Each of the turret's 35 stations needs a die in which powder is pressed into round tablets of 12 mm. That is 1,400 dies a year for new presses.

Depths are from the top of the die table:
- **Pocket:** 30.18 mm across and 22.25 mm deep. The die must follow the B standard, 30.16 by 22.23 mm, and must never stand proud, because a feeder's sole passes 0.08 mm above the table.
- **Lock screw:** M10, radial, 11.1 mm deep, with a 45° cone ending in a 2.8 mm flat.
- **Punches:** tips 11.95 mm across. The upper one enters 6 mm. The lower one works from 0.2 mm above to 19.5 mm below the table, and never leaves the die.

A tablet is pressed with up to 80 kN, and a die fills and presses twice a turn at 40 rpm. Many powders are abrasive. Tablets must slide out without sticking.

Abrasive powder and high pressure in a small bore decide the material. Hardened D2 resists both. The die is turned from bar, hardened, then ground all over, and its bore is polished so that tablets slide out.

- **Strength:** 80 kN on a 12 mm punch is 707 MPa. If the powder pushed outward just as hard, the wall at the groove, 7.58 mm thick, would see 707 × 1.485 = 1,050 MPa. Hardened D2 bears that, and real powder passes on less.
- **Outside:** 30.16 by 22.23 mm, which leaves the die 0.02 mm below the table.
- **Groove:** 1.5 mm deep, with 45° flanks and a 3 mm floor to suit the screw's cone. The screw's marks stay below the surface, so the die still slides out of its pocket.
- **Symmetry:** the groove is at mid-height and both ends are alike. A worn die can be turned over and used again.
- **Edges:** 0.4 mm chamfers lead the punches into the bore.

The part in OpenSCAD (millimetres):

```openscad
// Die.

$fn = 96;

DIE_D = 30.16;
DIE_H = 22.23;
TABLET_D = 12;

r = DIE_D / 2;
middle = -DIE_H / 2;
hole_r = TABLET_D / 2;
edge = 0.4;
groove = 1.5;

// TSM B die
rotate_extrude()
    polygon([
        // outside, with the groove around the middle
        [r - edge, -DIE_H],
        [r, -DIE_H + edge],
        [r, middle - 3],
        [r - groove, middle - 1.5],
        [r - groove, middle + 1.5],
        [r, middle + 3],
        [r, -edge],
        [r - edge, 0],
        // bore
        [hole_r + edge, 0],
        [hole_r, -edge],
        [hole_r, -DIE_H + edge],
        [hole_r + edge, -DIE_H]
    ]);
```
